A wood-router spindle needs a sleeve that holds the motor's stator in its aluminium housing and gives up 1.2 kW of heat to 4 l/min of water at 3 bar, without letting any reach the winding. It goes in from the rear as far as a shoulder with a 116 mm bore; from there the housing bore is 128 mm up to 16 mm, 130 mm up to 150 mm and 132 mm beyond, a shield closes it at 174 mm, 7 mm water ports open at 25 and 125 mm on the same side, and 3 mm weep holes at 4.5 and 152 mm. The steel stator stack, 120.1 mm across, lies at 20 to 130 mm with 108 mm winding heads beyond both ends and reacts 9.5 N m; 400 sleeves are made a year.

The sleeve must grip the stator, pass its heat on and keep the water in. I turn it from 6061 tube, which conducts well and grows with the housing. Its 120 mm bore and 130.1 mm outside each give 0.1 mm of shrink. At 30 K above room temperature the bore grows 120 × 11e-6 × 30 = 0.04 mm more than the steel stack, so grip remains. A 2 mm shoulder stops the stack.

Six ring channels, 16 mm wide and 2.5 mm deep, span the stack and leave 2.5 mm of wall. Flats on the five ribs between them alternate from side to side, so the water must go round every ring. They leave 2.3 mm of passage.

An O-ring groove lies beyond each end of the channels. The front one is on a 127.94 mm pilot: its ring, about 129 mm across, passes the 130 mm bore and the ports without rubbing. A groove ahead of it leads any leak past it to the weep hole. The sleeve is anodised, its outside to size, with the stator's bore masked.

The part in CadQuery (millimetres):

```python
"""Cooling sleeve."""

import cadquery as cq

SLIDE_FIT = 0.06
STATOR_Z = 138
STATOR_OD = 120
SHRINK = 0.1
HOUSING_BORE = 132
SLEEVE_Z = 118
SHIELD_Z = 292
JACKET_D = 130
PILOT_D = 128
CHANNEL_D, CHANNEL_WIDTH, CHANNELS, SLEEVE_SEALS = 125, 16, range(25, 126, 20), (10.5, 141)
RIBS, RIB_FLAT = [z + CHANNELS.step / 2 for z in CHANNELS[:-1]], 62.7
WEEP_D = 3
WEEP_Z = 122.5


def boss(d, z0, z1):
    return cq.Workplane("XY", origin=(0, 0, z0)).circle(d / 2).extrude(z1 - z0)


def groove(d0, d1, z, width):
    return (
        cq.Workplane("XY", origin=(0, 0, z - width / 2))
        .circle(d1 / 2)
        .circle(d0 / 2)
        .extrude(width)
    )


length = SHIELD_Z - SLEEVE_Z
sleeve = (
    boss(PILOT_D - SLIDE_FIT, 0, length)
    .union(boss(JACKET_D + SHRINK, CHANNELS[0], length))
    .cut(boss(STATOR_OD - 4, 0, length))
    .cut(boss(STATOR_OD, STATOR_Z - SLEEVE_Z, length))
)
sleeve = sleeve.faces("<Z").edges(cq.selectors.RadiusNthSelector(-1)).chamfer(1)
sleeve = sleeve.faces(">Z").edges(cq.selectors.RadiusNthSelector(0)).chamfer(1)

sleeve = sleeve.cut(groove(CHANNEL_D, HOUSING_BORE, WEEP_Z - SLEEVE_Z, WEEP_D))
for d, z in zip((PILOT_D, JACKET_D), SLEEVE_SEALS):
    sleeve = sleeve.cut(groove(d - 4.8, HOUSING_BORE, z, 4))
for z in CHANNELS:
    sleeve = sleeve.cut(groove(CHANNEL_D, HOUSING_BORE, z, CHANNEL_WIDTH))
for k, z in enumerate(RIBS):
    flat = cq.Workplane("XY").box(60, 10, 8).translate((0, (-1) ** k * (RIB_FLAT + 5), z))
    sleeve = sleeve.cut(flat)

result = sleeve
```
